A mecanum wheel for a toy rests on small barrel-shaped rollers. This piece is the hard inside of one roller. Distances are from the roller's middle.

- It turns on a fixed 2 mm steel pin, between hub faces at 22.2 mm on each side.
- Two soft sleeves are pushed on from the ends and meet in the middle. Inside, their radius is 8.3 mm at the middle and 5.8 mm at 19.8 mm.
- From 19.8 to 21 mm each sleeve has a lip with a 4.8 mm hole. The core must hold the sleeves on by it. Beyond the lip the sleeve runs on to 21.7 mm, round an opening 6.8 mm wide at the lip, and must not rub on the hub.
- A child's push puts 50 N on the middle of one roller. Driving pushes it along its pin with 6 N.
- Lint and no lubrication.
- 1.8 million a year, so grams and seconds count.

Polypropylene is cheap, light and slides on steel without grease, so the core is its own bearing. A solid barrel would cool slowly and sink. Instead a tube 4.2 mm across carries seven thin ring ribs, whose tips stand 0.1 mm above the sleeves' inside and grip them.

Four webs join the rings. With 50 N in the middle of a 44 mm span the bending is 550 N mm; the webs' section of about 35 mm³ keeps it near 16 MPa. They stiffen the core, so that it passes load out toward the pin's ends. They stay at least 0.2 mm below the sleeves.

At each end a flange 6.4 mm across takes the push along the pin. The sleeve's lip stretches over it by a third and snaps in behind. The core is 44 mm long, 0.2 mm short of the hub on each side.

The mould parts along the axis, where rings and webs all draw, and two slides form the 2.2 mm bore.

The part in CadQuery (millimetres):

```python
"""Roller core. The roller's bearing: it runs on the pin, takes the thrust on its end flanges, and carries the sleeves on ring ribs.
Webs between the ribs, clear of the sleeves, pass the load out to the pin's ends."""

import math
import cadquery as cq

ROLLER_R = 9.5
ROLLER_END_R = 6.5
ROLLER_HALF = 22
PIN_BORE = 2.2
TREAD_T, TREAD_GRIP, CORE_R, CORE_RIBS, CORE_END, THRUST_R, THRUST_T = 1.2, 0.1, 2.1, (0, 6.5, 13), 19.8, 3.2, 1
CORE_SEAM_T, CORE_RIB_T, CORE_RIB_FLARE, CORE_WEBS, CORE_WEB_T, CORE_WEB_DROP = 1.2, 0.7, 0.1, 4, (0.95, 0.7), 0.2


def turned(profile):
    """A profile (r, z) revolved about z."""
    return cq.Workplane("XZ").polyline(profile).close().revolve(360, (0, 0, 0), (0, 1, 0))


def tread_r(z):
    """The radius of a roller at z from its middle."""
    sag, half = ROLLER_R - ROLLER_END_R, ROLLER_HALF - 0.5
    bend = (half ** 2 + sag ** 2) / (2 * sag)
    return ROLLER_R - bend + math.sqrt(bend ** 2 - z ** 2)


tip = lambda z: (tread_r(z) - TREAD_T + TREAD_GRIP, z)
(seam, *ribs), (web_root, web_tip) = CORE_RIBS, CORE_WEB_T
edge, root = CORE_RIB_T / 2, CORE_RIB_T / 2 + CORE_RIB_FLARE
last = CORE_END - root
half = [tip(seam + CORE_SEAM_T / 2), (CORE_R, seam + CORE_SEAM_T / 2 + CORE_RIB_FLARE),
        *[p for z in (*ribs, last) for p in ((CORE_R, z - root), tip(z - edge), tip(z + edge), (CORE_R, z + root))],
        (CORE_R, ROLLER_HALF - THRUST_T), (THRUST_R, ROLLER_HALF - THRUST_T), (THRUST_R, ROLLER_HALF - 0.4), (THRUST_R - 0.4, ROLLER_HALF), (0, ROLLER_HALF)]
crest = [*[(tread_r(z) - TREAD_T - CORE_WEB_DROP, z) for z in (*CORE_RIBS, last)], (0, last)]
web = (
    cq.Workplane("XY")
    .polyline([(0, -web_root / 2), (ROLLER_R, -web_tip / 2), (ROLLER_R, web_tip / 2), (0, web_root / 2)])
    .close()
    .extrude(ROLLER_HALF, both=True)
    .intersect(turned([*crest, *[(r, -z) for r, z in reversed(crest) if z]]))
)

core = turned([*half, *[(r, -z) for r, z in reversed(half)]])
for i in range(CORE_WEBS):
    core = core.union(web.rotate((0, 0, 0), (0, 0, 1), i * 360 / CORE_WEBS))
core = (
    core.faces(">Z").workplane(origin=(0, 0, 0)).hole(PIN_BORE)
    .faces("<Z or >Z").edges(cq.selectors.RadiusNthSelector(0)).chamfer(0.3)
)

result = core
```
